A cradle holds a 96 kg dozer cutting edge against a web that leans back 28° from upright, and this upright rib joins web, front bracket and base plate. Take the middle of the base plate's top as datum, with distances up the slope and square out in front of it: the 8 mm web's back face lies 2 mm out and runs from 7 to 280 mm up, the 6 mm bracket's front face lies 100 mm out and runs from 14 to 111 mm up, and the pins that carry the edge come down to 26.5 mm up. The base plate reaches 158 mm to the front and rear. Half the edge's weight, 470 N, may push on one rib, outdoors; two per cradle make 120 a year.

All three neighbours are plates to be welded, so the rib can also be their jig. I laser-cut it from 8 mm S355 with a seat for each one, and the cut edges set the 28° without a fixture.

Behind the web it follows the back face up to 265 mm, which leaves the web's top edge free. In front, the edge dips into a mouth between web and bracket. Its floor joins the two seats at 7 and 14 mm up, at least 12 mm below the pins. A finger rises in front of the bracket to 114 mm and backs it over its full height.

The foot is 239 mm long and reaches 145 mm to the rear, under the leaning web. A push of 470 N at the top gives 470 x 265 / 76,000 = 1.6 MPa there. The weak spot is the finger, which is only 12 mm wide. The same push forward at its tip, 100 mm above the bracket's seat, gives 470 x 100 / 192 = 245 MPa at its root, without counting on the bracket's help. S355 yields at 355 MPa, so 8 mm holds with a factor of 1.4. The finger thus decides the thickness, and it has little to spare for knocks.

The part in build123d (millimetres):

```python
"""Cradle cheek, drawn lying flat: x runs to the rear and y upward from the middle of the base plate's top."""

from math import cos, radians, sin
from build123d import *

LEAN = 28
CHEEK_T = 8
WEB_T = 8
WEB_OUT = 10
WEB_UP = (7, 280)
BRACKET_T = 6
BRACKET_OUT = 100
BRACKET_UP = (14, 111)


def outline(corners):
    """A face through corners (x, y) or (x, y, radius)."""
    with BuildSketch() as face:
        Polygon(*[c[:2] for c in corners])
        for x, y, radius in (c for c in corners if len(c) > 2):
            fillet(face.vertices().sort_by_distance((x, y, 0))[0], radius)
    return face.sketch


def slant(up, out):
    """A place so far up the slope and square out in front of it, as (x, y)."""
    return up * sin(radians(LEAN)) - out * cos(radians(LEAN)), up * cos(radians(LEAN)) + out * sin(radians(LEAN))


def cradle_mouth():
    """The seats of the web and of the bracket, from the rear to the front."""
    return [slant(WEB_UP[0], WEB_OUT - WEB_T), slant(WEB_UP[0], WEB_OUT + 4), slant(BRACKET_UP[0], BRACKET_OUT - BRACKET_T - 4), slant(BRACKET_UP[0], BRACKET_OUT)]


with BuildPart() as cheek:
    with BuildSketch():
        add(outline([(-94, 0), (145, 0), (*slant(WEB_UP[1] - 15, WEB_OUT - WEB_T - 14), 4), slant(WEB_UP[1] - 15, WEB_OUT - WEB_T), *cradle_mouth(),
                     slant(BRACKET_UP[1] + 3, BRACKET_OUT), (*slant(BRACKET_UP[1] + 3, BRACKET_OUT + 12), 3), (-94, 62, 10)]))
    extrude(amount=CHEEK_T)

result = cheek.part
```
